- A panel on a robot's elbow, under the root of the forearm, for the tool's services and small units that cell builders add.
- Datum: midway between two M8 threads in a milled upright face; x sideways, y up. The threads are at (0, ±32).
- The forearm's flange hangs above, so nothing may rise past y = 60.
- A blanking cap sits at (72, 0), on four M4 screws spaced 84 × 60 mm.
- A rubber grommet for 6 mm plate needs a 22 mm hole at (345, 12).
- Builders' units need 6 mm holes on 50 × 70 mm about (190, -5) and on 40 × 70 mm about (285, -5).
- Load: 3 kg of units, centred 240 mm from the datum, at three times gravity in any direction.
- Spatter and dust; 400 a year.

All the units sit on one side of the two screws, so this is a long flat arm. I laser-cut it from S235.

The grommet calls for 6 mm, and that also suits the load. The plate weighs about 2.7 kg with its centre 163 mm out. With the units, at three times gravity square to the plate, the moment is 29.4 · (3 · 0.24 + 2.7 · 0.163) = 34 N m. At the screws the plate is 169 mm high less two 9 mm holes, which gives 38 MPa.

It runs from x = -14 to 370, just past the grommet. The top edge at y = 47 stays under the forearm's flange. Below y = -72 the plate goes on down to -122, but only as far as x = 232.

The cap's four M4 threads are cut in the plate. The eight 6 mm holes are plain, so builders can bolt through them.

CAD program (FreeCAD, mm):

```python
"""Service plate."""

import math
import FreeCAD as App
import Part
from FreeCAD import Vector


def grid(dx, dy, x=0, y=0):
    return tuple(dict.fromkeys((x + a * dx / 2, y + b * dy / 2) for a in (-1, 1) for b in (-1, 1)))


SERVICE_HOLES = grid(0, 64)
SERVICE_CAP_HOLES = grid(84, 60)


def rounded(corners):
    """Corners (x, y, radius) as (start, middle, end) of each arc."""
    out = []
    for before, corner, after in zip(corners[-1:] + corners[:-1], corners, corners[1:] + corners[:1]):
        p, radius = Vector(*corner[:2], 0), corner[2]
        a, b = (Vector(*before[:2], 0) - p).normalize(), (Vector(*after[:2], 0) - p).normalize()
        half = a.getAngle(b) / 2
        out.append((p + a * (radius / math.tan(half)), p + (a + b).normalize() * (radius / math.sin(half) - radius), p + b * (radius / math.tan(half))))
    return out


def outline(corners):
    """A face of lines and corner arcs."""
    arcs = rounded(corners)
    edges = []
    for arc, following in zip(arcs, arcs[1:] + arcs[:1]):
        edges.append(Part.Arc(*arc).toShape())
        edges.append(Part.makeLine(arc[-1], following[0]))
    return Part.Face(Part.Wire(edges))


def shifted(points, dx, dy):
    return tuple((x + dx, y + dy) for x, y in points)


SERVICE_CAP_AT, SERVICE_GROMMET = (72, 0), (22, [(345, 12)])

t = 6
corners = ((-14, -122, 6), (232, -122, 6), (232, -72, 6), (370, -72, 6), (370, 47, 6), (-14, 47, 6))
holes = ((9, SERVICE_HOLES), SERVICE_GROMMET, (6, grid(50, 70, 190, -5) + grid(40, 70, 285, -5)))
threads = ((4, shifted(SERVICE_CAP_HOLES, *SERVICE_CAP_AT)),)

plate = outline(corners).extrude(Vector(0, 0, t))
for d, points in holes + threads:
    for x, y in points:
        plate = plate.cut(Part.makeCylinder(d / 2, t + 2, Vector(x, y, -1)))

result = plate
Part.show(result)
```
